This plate carries a valve actuator's gear pins, motor and travel stops. Positions are in mm from the output axis.

- Tray: x -31 to 106, y ±44.5, narrowing to ±43.5 from x 63 to 68, rear corners cut by 9.4.
- Fixed pins: 2.5 at (39.4, -25.5) and (57.4, -25.5); 4 at (75.6, -0.7) and (46.46, 9.88). Position within 0.02. The 4 mm pins carry up to 310 N here.
- Sliding 2.94 axle: (76, -25.5).
- Motor: 9 pilot at (52.13, -12.77), M2 screws 16.5 away at 70° and 250°.
- Output bush: 36.75, with a 3.75 key reaching 20.05 toward -x.
- Spacers' 4 mm tenons: (-19, ±29), (70, 29), (97, -18).
- Case screws, 2.9: x -24, 25, 90; y ±39.5.
- Two stop blocks, M4 at radius 26.5, move from ±51° to ±96° in 7.5° steps. Teeth at ±7.5° and ±15° reach radius 30.1. They take 30 N m.
- 20,000 a year.

The plate is 2 mm galvanised steel. Three stamping stations make the outline and the openings, except for the motor's two M2 holes, which are drilled and tapped. The press can't hold 0.02 mm between pins, so their holes are punched small and finished in one set-up on a drill-tap centre. They end 0.03 mm under the pins' nominal size, for a press fit; the axle's hole is 3.03 mm and lets it slide.

Round the two 4 mm pins the sheet is drawn out into collars, 5.8 mm across and 1.5 mm high. Behind a 0.4 mm lead-in they leave 3.1 mm of grip, without a thicker plate.

Each stop has a curved slot, 4.4 mm wide, with eleven notches in its outer edge. Four of them hold the block's teeth at any setting. At 30 N m the teeth push with 30 / 0.0295 = 1,020 N, so the block's screw must clamp hard enough to share it.

The part in CadQuery (millimetres):

```python
"""Upper plate."""

import math
import cadquery as cq

BUTTON = (76, -25.5)
STAGES = [(0.5, 60), (0.5, 60), (0.6, 50), (0.8, 50), (1, 50), (1.25, 64)]  # module, teeth of the wheel
PINION_TEETH = 12
LAST_PIN_ANGLE, MOTOR_ANGLE = 12, 45
PIN_DS = [2.5, 2.5, 3, 4, 4]
SHEET = 2
SPACERS = [(-19, -29), (-19, 29), (70, 29), (97, -18)]
TENON_D = 4
PIN_COLLAR_D, PIN_COLLAR, PIN_MOUTH = 5.8, 1.5, 0.4  # the plates are drawn out to collars round the slow pins
BUSH_D = 37
BUSH_KEY_WIDTH, BUSH_KEY_R = 4, 20.2  # notch in each plate
STOP_R = 26.5
STOP_ANGLE = 51
STOP_SLOT_WIDTH, STOP_STEP, STOP_STEPS = 4.4, 7.5, 6  # each stop can be set in by 45 degrees, notch by notch
STOP_TOOTH = (1.5, 2.3, 1.5)
MOTOR_PILOT_D = 9
MOTOR_EAR_R = 16.5
MOTOR_EAR_ANGLE = 70
MOTOR_SCREW_D = 2
CASE_FRONT, CASE_STEP, CASE_REAR, CASE_HALF = -33, 63, 108, 46.5
CASE_REAR_HALF, CASE_CORNER = 45.5, 10.5
CASE_WALL = 2.2
CASE_SCREWS = [(x, side * 39.5) for x in (-24, 25, 90) for side in (-1, 1)]
CASE_SCREW_D = 2.9


def tan(degrees):
    return math.tan(math.radians(degrees))


def polar(radius, angle, centre=(0, 0)):
    return (centre[0] + radius * math.cos(math.radians(angle)), centre[1] + radius * math.sin(math.radians(angle)))


def both_sides(half):
    """An outline from its +y half, given from rear to front."""
    return [*half, *[(x, -y) for x, y in reversed(half)]]


def centres(stage):
    module, wheel = stage
    return module * (wheel + PINION_TEETH) / 2


def bearing(a, b):
    return math.degrees(math.atan2(b[1] - a[1], b[0] - a[0]))


def meeting(a, from_a, b, from_b):
    """The point at these distances from a and b, left of the line between them."""
    span = math.dist(a, b)
    return polar(from_a, bearing(a, b) + math.degrees(math.acos((from_a**2 + span**2 - from_b**2) / (2 * from_a * span))), a)


PIN_5 = polar(centres(STAGES[5]), LAST_PIN_ANGLE)
PIN_4 = meeting(PIN_5, centres(STAGES[4]), BUTTON, centres(STAGES[3]))
PIN_2 = polar(centres(STAGES[2]), 180, BUTTON)
PIN_1 = polar(centres(STAGES[1]), 180, PIN_2)
MOTOR = polar(centres(STAGES[0]), MOTOR_ANGLE, PIN_1)
SLOW_PINS = [PIN_4, PIN_5]
AXES = [PIN_1, PIN_2, BUTTON, PIN_4, PIN_5]
MOTOR_SCREWS = [polar(MOTOR_EAR_R, MOTOR_EAR_ANGLE + turn, MOTOR) for turn in (0, 180)]


def bush_hole():
    """A plate's hole, notched for the bush's key."""
    return (
        cq.Workplane("XY")
        .center(BUSH_KEY_WIDTH - BUSH_KEY_R, 0)
        .rect(2 * BUSH_KEY_WIDTH, BUSH_KEY_WIDTH)
        .extrude(SHEET)
        .edges("|Z")
        .fillet(1)
        .union(cq.Workplane("XY").circle(BUSH_D / 2).extrude(SHEET))
    )


def pin_holes():
    """Reamed: the pins are pressed into the upper plate; the axle slides."""
    return [(at, d + (0.03 if at == BUTTON else -0.03)) for at, d in zip(AXES, PIN_DS)]


def case_outline(inset=0):
    step, corner = inset * 0.1, inset * tan(22.5)
    rear, half = CASE_REAR - inset, CASE_REAR_HALF - inset
    return both_sides([
        (rear, CASE_REAR_HALF - CASE_CORNER - corner),
        (CASE_REAR - CASE_CORNER - corner, half),
        (CASE_STEP + 5 - step, half),
        (CASE_STEP - step, CASE_HALF - inset),
        (CASE_FRONT + inset, CASE_HALF - inset),
    ])


def notched_arc(angles):
    """A band along the stops' circle, with a tooth on its outer edge at each angle."""
    inner, outer = STOP_R - STOP_SLOT_WIDTH / 2, STOP_R + STOP_SLOT_WIDTH / 2
    depth, foot, tip = STOP_TOOTH
    first, last = min(angles) - foot, max(angles) + foot
    edge = [polar(r, at + turn) for at in sorted(angles) for r, turn in ((outer, -foot), (outer + depth, -tip), (outer + depth, tip), (outer, foot))]
    return (
        cq.Workplane("XY")
        .polyline([polar(inner, first), *edge, polar(inner, last)])
        .threePointArc(polar(inner, (first + last) / 2), polar(inner, first))
        .close()
        .extrude(SHEET)
        .edges("|Z")
        .fillet(0.5)
    )


stop_slot = notched_arc([STOP_ANGLE + k * STOP_STEP for k in range(-2, STOP_STEPS + 3)])

plate = (
    cq.Workplane("XY")
    .polyline(case_outline(CASE_WALL + 0.1))
    .close()
    .extrude(SHEET)
    .edges("|Z")
    .fillet(3)
    .cut(bush_hole())
    .cut(stop_slot)
    .cut(stop_slot.mirror("XZ"))
)

# On the plate's outer face, round the slow pins.
plate = (
    plate.faces(">Z")
    .workplane(origin=(0, 0, 0))
    .pushPoints(SLOW_PINS)
    .circle(PIN_COLLAR_D / 2)
    .extrude(PIN_COLLAR)
)

plate = (
    plate.faces(">Z")
    .workplane(origin=(0, 0, 0))
    .pushPoints(SPACERS)
    .hole(TENON_D + 0.1)
    .pushPoints([MOTOR])
    .hole(MOTOR_PILOT_D + 0.1)
    .pushPoints(MOTOR_SCREWS)
    .hole(MOTOR_SCREW_D)
    .pushPoints(CASE_SCREWS)
    .hole(CASE_SCREW_D + 0.3)
)

for at, d in pin_holes():
    plate = plate.pushPoints([at]).hole(d)
    # Lead-in chamfer
    mouth = d / 2 + PIN_MOUTH
    plate = plate.cut(cq.Workplane(obj=cq.Solid.makeCone(mouth, 0, mouth, cq.Vector(*at, 0))))

result = plate
```
